- Front cover of a robotic hand's palm. It meets a back cover on the palm's middle plane. Datum: centre of the wrist seam; x across, z up.
- Below: a cuff, oval, 73 x 45 mm.
- Inside: a frame with three post faces 6 mm in front of the middle plane, at (-17.5, 73), (19.5, 66) and (17, 31.5). M2.5 screws arrive through them from the back. Cable sheaths reach 13 mm from the middle plane at z 22, and less toward the fingers.
- Thumb: swings out to the front about an axis through (-28.7, 42), at 45°, rising toward the fingers. Its slot must run from 8 mm below to 10 mm above that point along the axis.
- Top: four finger tangs, 15.4 x 14 with 2.5 mm corners, enter past an arc of radius 98.8 about (-7, -3). Their centre lines cross radius 108.5 at -14.3°, -1°, 12.4° and 25.8° from upright, and lean by -11°, 0°, 10° and 19.5°.
- A 1.5 mm rubber pad is bonded on the upper part, flush.
- Grasped objects press with up to 60 N.
- 200 a year; palm at most 105 mm wide.

I mill this cover from 6061 plate, outside first and then the hollow, and finish it by polishing and anodising. At 200 a year a casting die would not pay back.

The wall is 2.7 mm. Where the rubber pad is let in flush, 1.2 mm of metal remains, and the pad's top edge keeps a 1.5 mm roof. That leaves room for the sheaths.

Three 7 mm bosses reach down to the frame's posts and are tapped M2.5. The screws come from the back, so this face shows no heads and clamps straight onto the frame.

The thumb's slot is 18 mm wide. Its walls are straight up to 6.2 mm from the middle plane and then flare, which gives the thumb room as it leans out. Metal left round the slot stiffens the edge that the thumb cuts away. The finger openings have 0.2 mm a side round the tangs. Their front corners are rounded to 2.5 mm, like the tangs': at the little finger a square outer front corner would leave only about 0.3 mm of metal under the pad, not 1.2 mm.

CAD program (FreeCAD, mm):

```python
"""Front palm. The wrist seam lies at z = 178 here, so take 178 off each z for the brief's datum; the front is -Y."""

import math
import FreeCAD as App
import Part
from FreeCAD import Vector

PITCH = {2: 0.4, 2.5: 0.45, 3: 0.5, 4: 0.7, 6: 1, 8: 1}
TANG, TANG_R = (15.4, 14), 2.5
SEAT_Z = 13.5
FAN_X, FAN_Z, FAN_R, FAN_FIRST, FAN_STEP = -7, 175, 108.5, -14.3, 13.35
LEAN = {"index": -11, "middle": 0, "ring": 10, "little": 19.5}
SWING_X = -28.7
SWING_Z = 220
THUMB_LEAN = 45
SLOT_V, SLOT_END, SLOT_FROM = (-8, 10), -9, 6.2
SLOT_R = 1.65  # the corners of the thumb's slot
SLOT_FLARE, SLOT_END_FLARE, SLOT_RISE, SLOT_WALL = 2, 4.5, 11.3, 1.2
WRIST_Z = 178
PALM_ROWS = [(WRIST_Z, -36.5, 36.5, 22.5, 0.55), (212, -43.7, 44.8, 17, 0.81), (246, -44.7, 47.4, 14, 0.91), (280, -42.2, 46.4, 12.6, 0.97)]
PALM_R = 101
PALM_WALL = 2.7
PALM_ROOF = 1.5
PALM_PAD_T, PALM_PAD_TOP, PAD_LINE_V = 1.5, 2.2, 18.2
PAD_STEP = [(-0.5, 18), (2, 20.5)]  # depth and V of the bevel under the pad's edge
SHELL_SCREWS, BOSS_D, HOLLOW_R = [(-17.5, 251), (19.5, 244), (17, 209.5)], 7, 2.5
SHELL_THREAD = 4.3
FRAME_T = 12
Y = Vector(0, 1, 0)
Z = Vector(0, 0, 1)
FINGERS = {name: App.Placement(Vector(FAN_X, 0, FAN_Z), App.Rotation(Y, FAN_FIRST + k * FAN_STEP))
           * App.Placement(Vector(0, 0, FAN_R), App.Rotation(Y, lean - FAN_FIRST - k * FAN_STEP))
           for k, (name, lean) in enumerate(LEAN.items())}
SWING_AT = App.Placement(Vector(SWING_X, 0, SWING_Z), App.Rotation(Y, -THUMB_LEAN) * App.Rotation(Z, -90))  # X to the front, Y along V, Z along U


def uv(u, v):
    """X and Z in the palm's plane."""
    p = SWING_AT.multVec(Vector(0, v, u))
    return p.x, p.z


def hole(shape, at, along, d, depth):
    return shape.cut(Part.makeCylinder(d / 2, depth, at, along))


def tapped(shape, at, along, d, depth, spare=3):
    shape = hole(shape, at, along, d, depth)
    return hole(shape, at, along, d - PITCH[d], depth + spare * PITCH[d])


def outline(points, y=0, radius=0):
    """A closed outline of X and Z points, so far in front of the palm's plane."""
    corners = [Vector(x, -y, z) for x, z in points]
    if not radius:
        return Part.makePolygon([*corners, corners[0]])
    count = len(corners)
    arcs = []
    for k, corner in enumerate(corners):
        back = (corners[k - 1] - corner).normalize()
        ahead = (corners[(k + 1) % count] - corner).normalize()
        inward = (back + ahead).normalize()
        half = back.getAngle(ahead) / 2
        reach = radius / math.tan(half)
        arcs.append((corner + back * reach, corner + inward * (radius / math.sin(half) - radius), corner + ahead * reach))
    edges = []
    for k, arc in enumerate(arcs):
        edges.append(Part.Arc(*arc).toShape())
        edges.append(Part.LineSegment(arc[2], arcs[(k + 1) % count][0]).toShape())
    return Part.Wire(edges)


def palm_section(z, left, right, depth, fullness):
    """The front half of the palm at one height."""
    middle = (left + right) / 2
    edges = []
    for x in (right, left):
        quarter = Part.BezierCurve()
        quarter.setPoles([Vector(x, 0, z), Vector(x, -fullness * depth, z), Vector(middle + fullness * (x - middle), -depth, z), Vector(middle, -depth, z)])
        edges.append(quarter.toShape())
    edges.append(Part.LineSegment(Vector(left, 0, z), Vector(right, 0, z)).toShape())
    return Part.Wire(edges)


def palm_body(under):
    """The front half of the palm, so far under its skin, with a true plane where the halves meet."""
    sections = [palm_section(z, left + under, right - under, depth - under, full) for z, left, right, depth, full in PALM_ROWS]
    faces = []
    for face in Part.makeLoft(sections, True, False, False, 8).Faces:
        if all(abs(v.Y) < 1e-5 for v in face.Vertexes):
            face = Part.Face(face.OuterWire)
            if face.normalAt(0, 0).y < 0:
                face.reverse()
        faces.append(face)
    return Part.Solid(Part.Shell(faces))


def fan_disc(radius):
    return Part.makeCylinder(radius, 60, Vector(FAN_X, -30, FAN_Z), Y)


def thumb_area(us, vs, y=0, radius=0):
    return outline([uv(us[0], vs[0]), uv(us[0], vs[1]), uv(us[1], vs[1]), uv(us[1], vs[0])], y, radius)


SLOT_WALL_U, SLOT_WALL_V = SLOT_END - SLOT_END_FLARE - SLOT_WALL, (SLOT_V[0] - SLOT_FLARE - SLOT_WALL, SLOT_V[1] + SLOT_FLARE + SLOT_WALL)
SLOT_CORNERS = [uv(SLOT_WALL_U, SLOT_WALL_V[0]), uv(SLOT_WALL_U, SLOT_WALL_V[1]), uv(44, SLOT_WALL_V[1])]
SLOT_BLOCK = [(-60, SLOT_CORNERS[0][1]), *SLOT_CORNERS, (-60, SLOT_CORNERS[2][1])]  # the metal that stays round the thumb's slot


def palm_room():
    whole = palm_body(PALM_WALL).common(fan_disc(PALM_R - PALM_PAD_TOP - PALM_ROOF))
    room = whole.cut(Part.Face(outline(SLOT_BLOCK, 30, SLOT_WALL)).extrude(Y * 60))
    for x, z in SHELL_SCREWS:
        room = hole(room, Vector(x, 0, z), -Y, BOSS_D, 30)
    sides = [f for f in room.Faces
             if not isinstance(f.Surface, Part.BSplineSurface) and f.CenterOfMass.y < -1 and WRIST_Z + 1 < f.CenterOfMass.z < FAN_Z + 85]
    room = room.makeFillet(HOLLOW_R, [e for f in sides for e in f.Edges if isinstance(e.Curve, Part.BSplineCurve) and e.CenterOfMass.y < -1])
    behind = Part.makeBox(200, SLOT_FROM + 30, 200, Vector(-100, -SLOT_FROM, 130))
    room = room.fuse(whole.common(behind)).removeSplitter()
    for x, z in SHELL_SCREWS:
        room = hole(room, Vector(x, -FRAME_T / 2, z), -Y, BOSS_D, 1)
    return room


def pad_bed():
    bed = palm_body(PALM_PAD_T).common(fan_disc(PALM_R - PALM_PAD_TOP))
    step = Part.makeLoft([palm_body(under).common(on_shaft(v)).Faces[0].OuterWire for under, v in PAD_STEP], True, True)
    return bed.fuse(step).removeSplitter()


def pad_room():
    room = Part.Face(thumb_area((-100, 100), (PAD_LINE_V, 120), 30)).extrude(Y * 60)
    return room.cut(pad_bed())


def palm_half():
    shell = palm_body(0).cut(pad_room()).cut(palm_room()).removeSplitter()
    mouth = thumb_area((SLOT_END - SLOT_END_FLARE, 60), (SLOT_V[0] - SLOT_FLARE, SLOT_V[1] + SLOT_FLARE), SLOT_FROM + SLOT_RISE, SLOT_R)
    slot = [thumb_area((SLOT_END, 60), SLOT_V, y, SLOT_R) for y in (-1, SLOT_FROM)]
    shell = shell.cut(Part.makeLoft([*slot, mouth], True, True))
    width, depth = [s + 0.4 for s in TANG]
    for place in FINGERS.values():  # round corners keep the metal under the pad whole at the little finger
        seat = Part.makeBox(width, depth, SEAT_Z, Vector(-width / 2, -depth / 2, -SEAT_Z))
        seat = seat.makeFillet(TANG_R, [e for e in seat.Edges if abs(e.Vertexes[0].Z - e.Vertexes[1].Z) > 1])
        seat.Placement = place
        shell = shell.cut(seat)
    return shell


def on_shaft(v):
    """A wide face across the thumb's shaft."""
    (x1, z1), (x2, z2) = uv(-120, v), uv(120, v)
    corners = [Vector(x1, -50, z1), Vector(x1, 50, z1), Vector(x2, 50, z2), Vector(x2, -50, z2)]
    return Part.Face(Part.makePolygon([*corners, corners[0]]))


shell = palm_half()
for x, z in SHELL_SCREWS:
    shell = tapped(shell, Vector(x, -FRAME_T / 2, z), -Y, 2.5, SHELL_THREAD, spare=2)

result = shell
Part.show(result)
```
